- Job: hold the 100 W motor that lifts a robot's tool shaft, and let its belt be tightened.
- Datum: the motor's nominal axis. The driven pulley is at x -67.5.
- Motor, on top: 40 mm square flange, 5 thick; spigot Ø30, 2.5 long; clearance holes for M4 on Ø46, at 45° to the sides.
- Support, below: two aluminium pads, x -20.5 to 20.5 and y ±22.5 to ±38.5, with M4 threads at (-16, ±28) and (12, ±28).
- The motor's pulley, 41.4 mm over its flanges, hangs between the pads.
- Belt take-up: 2 mm each way along x.
- Neighbours at the same height: a disc reaching x -33.5, two Ø8 posts at (-29.5, ±26), and a gearbox reaching x 24.5.
- Belt pull up to 50 N. The motor sits under a closed cover and must lose its heat through this part.
- 300 a year.

Heat decides the material. Under a closed cover the motor cools through its flange, so the plate is 6 mm 6061 with bare faces. Its ears lie on the pads over about 10 cm² in all.

The outline, slots and holes are laser-cut. Only the 30 mm seat for the spigot is bored, since it places the motor's axis. Two opposite M4 threads hold the motor: a 50 N belt pull asks for no more, and 6 mm of thread is 1.5 diameters.

Four slots, 4.5 mm wide with 4 mm of travel, give the take-up. They sit 2 mm off centre, as the pads' threads do, so the ears are shifted with them and every slot keeps 2.75 mm to the edge. The body is 42 mm square. Slid fully toward the gearbox it reaches x 23, leaving 1.5 mm. Slid fully the other way, the ears reach x -25, only 0.5 mm short of the posts.

The model, in CadQuery:

```python
"""Lift motor plate."""

import cadquery as cq

LEAD_IN = 0.5  # chamfer on the upper rim of the spigot's seat
CLEAR = {3: 3.4, 4: 4.5, 5: 5.5, 8: 9}
TAKE_UP = 4  # travel of a slotted plate, to tighten its belt


def both(*places):
    """Each place, and its twin across the middle plane."""
    return [(x, side * y) for x, y in places for side in (-1, 1)]


MOTOR_100 = dict(frame=40, spigot=30, pcd=46, screw=4)


def motor_screws(motor):
    """Four screws hold the larger motors, two the 40 frame."""
    return 4 if motor["frame"] > 40 else 2


LIFT_PLATE = dict(t=6, length=42, ears=42, width=74, screw=4, slots=both((-16, 28), (12, 28)))


def rounded_plate(length, width, t, x=0):
    return (
        cq.Workplane("XY")
        .center(x, 0)
        .rect(length, width)
        .extrude(t)
        .edges("|Z")
        .fillet(4)
    )


plate = LIFT_PLATE
motor = MOTOR_100

slots = plate["slots"]
clear = CLEAR[plate["screw"]]
ears = rounded_plate(
    plate["ears"], plate["width"], plate["t"], x=(slots[0][0] + slots[-1][0]) / 2
)

part = (
    rounded_plate(plate["length"], motor["frame"] + 2, plate["t"])
    .union(ears)
    .faces(">Z")
    .workplane(origin=(0, 0, 0))
    .pushPoints(slots)
    .slot2D(TAKE_UP + clear, clear)
    .cutThruAll()
)

# A seat with its lead-in.
part = (
    part.faces(">Z")
    .workplane(origin=(0, 0, 0))
    .cskHole(motor["spigot"], motor["spigot"] + 2 * LEAD_IN, 90)
)

part = (
    part.faces(">Z")
    .workplane(origin=(0, 0, 0))
    .polarArray(motor["pcd"] / 2, 45, 360, motor_screws(motor))
    .hole(motor["screw"])
)

result = part
```
